This part lies on the turning hub of a small robot arm and carries the shoulder bracket. From the hub's top face as datum, it must press on a bearing's inner ring, 50 to 55 mm in diameter and level with the hub, but not on the outer ring, whose raised land begins at 60.5 mm. The bracket's four M2.5 screws pass at x = ±20, y = 1 and 9 mm. Screw heads on a fixed 80 mm circle stand 3.55 mm high, and the arm, laid level, sweeps over them with its lower edge 0.75 mm above the bracket's seat. A driver's screw heads, within 11 mm of the axis, rise 1.5 mm and may float up 1 mm. Leads drop through the hub by a 16.5 x 6.5 mm window at 19 mm radius, at 250°; one, 1.4 mm thick, comes in beside the bracket at x = -22, y = -6.5 and crosses under the arm. Yearly need: 50.

Thickness is the real choice here, since it sets the arm's height over the fixed screw heads. With 3 mm the level arm would pass them by 0.2 mm, too little for bent sheet. With 4 mm it passes by 1.2 mm.

The outside is 58 mm. That covers the inner ring, but for a bite up to 1.2 mm deep where the shoulder lead's slot ends, and stays 1.25 mm inside the outer ring's land.

A 24 mm centre hole gives the driver's screw heads room to float under the bracket. The leads' window repeats the hub's, and a second slot of the same 6.5 mm width runs from it to x = -22, y = -6.5. The shoulder's lead can then lie in the disc's thickness and isn't caught by the arm, which passes 0.75 mm above the disc.

All this is flat work, so the disc is laser cut from 5052 sheet. The 2.7 mm screw holes are smaller than the plate is thick, so our laser leaves them to a drill and a jig. Tumbling and powder coating take the edges off the windows where leads rub.

The model, in CadQuery:

```python
"""Top disc."""

import math

import cadquery as cq

CLEAR = {2: 2.2, 2.5: 2.7, 3: 3.4, 4: 4.5, 5: 5.5, 6: 6.6}
LUG_PITCH = (40, 8)
HORN_FACE = 15.5
TOP_DISC_D, TOP_DISC_T = 58, 4
DOG_D = 24
WAY_R, WAY_TURN, WAY_L, WAY_W, WAY_ENTRY = 19, 250, 10, 6.5, (-22, -6.5)
SHEET = 1.5
ARM_SPAN = 46
CRADLE_HOLE_YS = (-7.5, -15.5)
SHOULDER_Y = 12
SHOULDER_LUG_Y = ARM_SPAN / 2 - 2 * SHEET - HORN_FACE
CRADLE_HOLES = [(sx * LUG_PITCH[0] / 2, y) for sx in (-1, 1) for y in CRADLE_HOLE_YS]
TURRET_HOLES = [(x, SHOULDER_Y + SHOULDER_LUG_Y + y) for x, y in CRADLE_HOLES]


def lead_way(along=0):
    """A point on the middle line of the leads' window, so far along from its middle."""
    turn = math.radians(WAY_TURN)
    return cq.Vector(
        WAY_R * math.cos(turn) - along * math.sin(turn),
        WAY_R * math.sin(turn) + along * math.cos(turn),
    )


way_end = lead_way(-WAY_L / 2)
entry = cq.Vector(*WAY_ENTRY)
entry_run = entry - way_end
entry_middle = (way_end + entry) * 0.5
entry_turn = math.degrees(math.atan2(entry_run.y, entry_run.x))

result = (
    cq.Workplane("XY")
    .circle(TOP_DISC_D / 2)
    .circle(DOG_D / 2)
    .extrude(TOP_DISC_T)
    .moveTo(lead_way().x, lead_way().y)
    .slot2D(WAY_L + WAY_W, WAY_W, WAY_TURN + 90)
    .cutThruAll()
    .moveTo(entry_middle.x, entry_middle.y)
    .slot2D(entry_run.Length + WAY_W, WAY_W, entry_turn)
    .cutThruAll()
    .pushPoints(TURRET_HOLES)
    .circle(CLEAR[2.5] / 2)
    .cutThruAll()
)
```
